- An alternator carries two windings in the same slots: a 400 V one for sockets, and a 50 V one for welding, whose circuit ends in the leads that the welder handles. This part keeps them apart within a slot.
- Needed: 36 a machine, 14,400 a year.
- Between its paper liners the slot is 7.4 wide. Radii from the shaft: the 400 V coil fills the slot out to 86, the welding coil from 87.5 outward.
- Any path over the surface, round an edge from one coil to the other, must be at least 6.3 long.
- The core is 140 long. Past each end, a taped barrier takes over between the windings. It begins 6 from the core and must be overlapped by 7.
- The welding coil is laid first; then this part goes in lengthwise, then the 400 V coil. All is varnished together.

A flat strip would fill the 1.5 mm between the coils, but a fault could creep round its edge in 1.5 mm. I therefore use a channel, with its legs pointing inward beside the 400 V coil.

The web is 1.5 mm thick. The channel is 7.2 ± 0.1 mm wide, which leaves it 0.1 to 0.3 mm of play between the liners: at the full 7.4 mm it would have none, and would jam or scuff the paper as it slides in. Each leg is 5 mm long and 0.5 mm thick. The 400 V coil also touches the tips of the legs, so the way round an edge is 5 + 1.5 = 6.5 mm. Thin legs matter because they take their room from the copper: the coil beside them keeps 6.2 mm of width.

The length is 166 mm, 13 mm past the core at each end: 6 mm to where the taped barrier begins, and 7 mm of overlap.

The section is constant, so it is cut from pultruded glass-fibre channel, which insulates and is stiff enough to slide in. A year's parts take 14,400 × 0.166 = 2,390 m of it.

CAD program (build123d, mm):

```python
"""Slot separator."""

import math
from build123d import *

ADD = Mode.ADD
CORE_Z = (110, 250)
SLOT = 8
LINER = 0.3
LAYER_GAP = (86, 87.5)
END_TURNS = (6, 26)
SEPARATOR_LEG = (5, 0.5)
SEPARATOR_PLAY = 0.2  # between the liners, so that it slides in
BARRIER_LAP = 7


def about(size, middle=0):
    return middle - size / 2, middle + size / 2


def rounded_wire(points, radii, closed):
    """Straight runs through the points, with an arc of the given radius at each."""
    points, turns = [Vector(p) for p in points], []
    for k, (p, r) in enumerate(zip(points, radii)):
        if r:
            a, b = (points[k - 1] - p).normalized(), (points[(k + 1) % len(points)] - p).normalized()
            half = math.radians(a.get_angle(b)) / 2
            turns.append((p + a * (r / math.tan(half)), p + (a + b).normalized() * (r / math.sin(half) - r), p + b * (r / math.tan(half))))
        else:
            turns.append((p,))
    edges = []
    for turn, following in zip(turns, turns[1:] + turns[:closed]):
        if len(turn) == 3:
            edges.append(Edge.make_three_point_arc(*turn))
        if (following[0] - turn[-1]).length > 1e-6:
            edges.append(Edge.make_line(turn[-1], following[0]))
    return Wire(edges)


def outline(*points):
    """A face through corners (u, v) or (u, v, radius)."""
    return Face(rounded_wire([p[:2] for p in points], [p[2] if len(p) > 2 else 0 for p in points], True))


def patch(u, v, r=0):
    return outline((u[0], v[0], r), (u[1], v[0], r), (u[1], v[1], r), (u[0], v[1], r))


def prism(axis, span, *faces, mode=ADD):
    """Extrudes a sketch over a span of an axis. The sketch's u and v are y, z for X; x, z for Y; x, y for Z."""
    low, high = sorted(span)
    plane = {"X": Plane.YZ.offset(low), "Y": Plane.XZ.offset(-high), "Z": Plane.XY.offset(low)}[axis]
    with BuildSketch(plane) as sketch:
        add(faces)
    extrude(sketch.sketch, amount=high - low, dir=plane.z_dir, mode=mode)


def inset(span, by):
    return span[0] + by, span[1] - by


def separator_section():
    """A channel whose legs lap the liner beside the 400 V coil."""
    (leg, t), wide = SEPARATOR_LEG, SLOT - 2 * LINER - SEPARATOR_PLAY
    return patch((LAYER_GAP[0] - leg, LAYER_GAP[1]), about(wide)) - patch((LAYER_GAP[0] - leg, LAYER_GAP[0]), about(wide - 2 * t))


SEPARATOR_Z = inset(CORE_Z, -END_TURNS[0] - BARRIER_LAP)

with BuildPart() as channel:
    prism("Z", SEPARATOR_Z, separator_section())

result = channel.part
```
